Half a citrus fruit is pressed on this part with up to 300 N while it turns at 108 rpm against 2.5 Nm. It lifts off for rinsing and drops back on a drive hexagon, 11.0 mm across flats at its top and 0.6° a side wider downward over 24 mm, where a skirt 26.6 mm wide begins. From the hexagon's top, the filter's floor lies 40.5 mm below, with slots between radius 40 and 64 mm that must be swept clear of pulp; through its middle a tube 37 mm wide rises to 30 mm below; the closed pressing dome is hollow, 85 mm wide at 14 mm below, and narrows on a 50 mm arc to a dimple 36.5 mm above. Eight ribs inside the dome, up to 1.5 mm high, hold the peel. Under load the hexagon sinks 3 mm, and 4 mm of peel should then be left all round, but the empty dome mustn't press on the part; yearly need 100,000.

PP stands up to citrus acid and moulds well with ribs along the pull, so the cone is a 2 mm PP shell. Five ribs stand 3 mm out and five between them 2 mm. The high crests follow a 46 mm arc that shares its centre with the dome's 50 mm arc once the part has sunk, so the peel keeps an even 4 mm, into which the dome's ribs bite. With the dome empty and the part up, the crests clear those ribs by 0.4 mm.

The point ends 0.4 mm below the dimple, clear of the empty dome. Two paddles, 7 mm high, reach to radius 64 mm and pass 1 mm over the slots when pressed.

A hub inside takes the hexagon over 22 mm with about 0.1 mm of play a side, enough to lift off easily. The thrust rests on the hexagon's top outside a 10 mm recess: 300 N on 26 mm² is 11.5 MPa, which PP carries for the seconds of a press.

CAD program (CadQuery, mm):

```python
"""Reamer, upright, its lower edge on z = 0; the drive hexagon's top comes to z = 36.5.

HEX_TOP, PIVOT_Z and REAMER_Z are heights above the counter, with the reamer not pressed down.
"""

from math import acos, cos, degrees, radians, sin, sqrt, tan
import cadquery as cq

THIN = 2
PLAY = 0.2
FINE_DRAFT = 0.6
STROKE = 3
HEX_AF = 11
HEX_TOP = 208
PIVOT_Z = 196
DOME_Z = 5.5
SKIRT_ANGLE = 4
DOME_LIP = -7.5
LINER_R, LINER_ARC, PEEL = 42.5, 50, 4  # the pressing dome's inside, which stands evenly off the ribs of the pressed reamer
DIMPLE_Z = 43
REAMER_Z, HUB_Z, RIBS, RIB_OUT, PADDLE_R = 171.5, 14.5, 5, 3, 64
REAMER_R, OGIVE_R, OGIVE_Z = LINER_R - PEEL - RIB_OUT, LINER_ARC - PEEL, PIVOT_Z + DOME_Z + DOME_LIP + STROKE - REAMER_Z


def slope(angle):
    return tan(radians(angle))


def turned(*corners):
    """A solid about Z from its (radius, height) corners."""
    return cq.Workplane("XZ").polyline(corners).close().revolve(360, (0, 0), (0, 1))


def post(d, root, tip, draft):
    """A boss or a cored hole along Z, d across at its tip and wider toward its root."""
    return turned((0, root), (d / 2 + abs(tip - root) * slope(draft), root), (d / 2, tip), (0, tip))


def bullet(r, low, arc_r, centre_z):
    """The side of a dome or an ogive r wide: a slightly open skirt from low, then an arc up to the axis."""

    def on_arc(angle):
        return r - arc_r + arc_r * cos(radians(angle)), centre_z + arc_r * sin(radians(angle))

    x, z = on_arc(SKIRT_ANGLE)
    middle = on_arc((SKIRT_ANGLE + degrees(acos(1 - r / arc_r))) / 2)
    top = (0, centre_z + sqrt(arc_r**2 - (arc_r - r) ** 2))
    return (
        cq.Workplane("XZ")
        .moveTo(x + (z - low) * slope(SKIRT_ANGLE), low)
        .lineTo(x, z)
        .threePointArc(middle, top)
    )


def dome(r, low, arc_r, centre_z):
    return bullet(r, low, arc_r, centre_z).lineTo(0, low).close().revolve(360, (0, 0), (0, 1))


high, socket = PIVOT_Z + DOME_Z + DIMPLE_Z - 2 * PLAY - REAMER_Z, HEX_TOP - REAMER_Z
side = bullet(REAMER_R, 0, OGIVE_R, OGIVE_Z).wire()
rib = (
    cq.Workplane("XY", origin=side.vertices("<Z").val().toTuple())
    .polyline([(0, -0.25), (0, 0.25), (-4, 2.2), (-4, -2.2)])
    .close()
    .sweep(side, transition="transformed")
)


def ribs(out, start):
    return cq.Workplane("XY").polarArray(out, start, 360, RIBS).eachpoint(lambda loc: rib.val().moved(loc))


# pulp paddles
paddles = cq.Workplane("XY").rect(2 * PADDLE_R, 2.2).extrude(7, taper=2)
hub = post(16, high, HUB_Z, FINE_DRAFT).intersect(dome(REAMER_R - 1, 0, OGIVE_R - 1, OGIVE_Z))
hex_socket = (
    cq.Workplane("XY", origin=(0, 0, HUB_Z))
    .polygon(6, (HEX_AF + 2 * 0.33) / cos(radians(30)))
    .extrude(socket - HUB_Z, taper=FINE_DRAFT)
)

result = (
    dome(REAMER_R, 0, OGIVE_R, OGIVE_Z)
    .union(ribs(RIB_OUT, 0))
    .union(ribs(RIB_OUT - 1, 180 / RIBS))
    .union(post(2, high - 4, high, 45))  # point that centres the fruit; it clears the empty dome
    .union(paddles)
    .cut(dome(REAMER_R - THIN, 0, OGIVE_R - THIN, OGIVE_Z))
    .union(hub)
    .cut(hex_socket)
    .cut(turned((0, socket), (5, socket), (4.6, high - 6.2), (0, high - 4.5)))
)
```
